Stone from the feed chute lands on a 45° steel plate at the crusher's mouth. Two equal wear liners, side by side, are to protect the upper half of it.

Measure down the slope from the plate's upper edge, and sideways from its centre line. The next row of liners starts at 407 mm. The housing's walls are 740 mm out; their own liners come in to 710 mm and start 44 mm above the plate. The plate has 22 mm holes at 180 and 290 mm down, 126 and 594 mm to each side. Nuts can be reached from below, but nobody can hold a bolt from above while the nut is turned.

Limestone and concrete lumps of up to 300 mm, about 70 kg, strike here and then slide, with reinforcement and odd pieces of iron among them. This is the first place that they hit, so give it as much wear depth as the room allows. The site's hoist lifts 400 kg. We need 200 a year.

The stone both strikes and scrapes here, so I use rolled wear steel of 450 HB, which is hard yet doesn't shatter when iron lands on it. It comes as plate, and plasma cutting and drilling are enough to shape it.

Each liner is 714 x 397 mm and 40 mm thick, about 88 kg, so the hoist handles it easily. The thickness leaves about 4 mm under the wall liners. The outer edge runs 7 mm beneath them, so stone finds no open slot down to the plate. Between the two liners, and to the next row, there are 6 mm.

Four M20 bolts hold it. Their countersunk heads bear on cones that start only 6 mm from the back, in 38 mm bores. They hold in full until 13 mm of plate is left, so 27 mm can wear away. A cone at the front face would be gone long before. A 9 mm hole beside each bolt takes a nib under the head, which stops it turning while the nut is tightened from below.

The model, in CadQuery:

```python
"""Upper feed liner.

y runs down the slope; y = 0 lies 774 mm down from the plate's upper edge, so the liner is at negative y.
x = 0 is the liner's own middle, 360 mm to either side of the plate's centre line.
"""

import cadquery as cq

CLEAR = {5: 5.5, 12: 13.5, 16: 18, 20: 22, 24: 26, 36: 37, 48: 52}
LINER_BOLT = 20
LINER_SEAT = 38
LINER_LAND = 6  # from a liner's back to the cone that the head bears on; it holds in full until 13 of the plate are left
NIB_HOLE = (9, 13)
WIDE_LINER = 714
WIDE_BOLT_X = (-234, 234)
FEED_LINERS = [(-770, -373, (-594, -484)), (-367, -58, (-259, -110))]  # from, to and bolts along the slope
FEED_LINER_T = 40

LINER_CONE = LINER_LAND + (LINER_SEAT - CLEAR[LINER_BOLT]) / 2


def wide_liner(start, end, rows, thickness):
    """A wear plate with its back on z = 0. The bolts' heads bear near the back, each with its nib toward +y."""
    bolts = [(u, v) for u in WIDE_BOLT_X for v in rows]
    bore = CLEAR[LINER_BOLT] / 2
    seat = (
        cq.Workplane("XZ")
        .polyline([
            (0, 0),
            (bore, 0),
            (bore, LINER_LAND),
            (LINER_SEAT / 2, LINER_CONE),
            (LINER_SEAT / 2, thickness),
            (0, thickness),
        ])
        .close()
        .revolve(360, (0, 0), (0, 1))
        .val()
    )
    return (
        cq.Workplane("XY")
        .moveTo(0, (start + end) / 2)
        .rect(WIDE_LINER, end - start)
        .extrude(thickness)
        .pushPoints([(u, v + NIB_HOLE[1]) for u, v in bolts])
        .circle(NIB_HOLE[0] / 2)
        .cutBlind(thickness)
        .pushPoints(bolts)
        .eachpoint(lambda loc: seat.moved(loc), combine="cut")
    )


result = wide_liner(*FEED_LINERS[0], FEED_LINER_T)
```
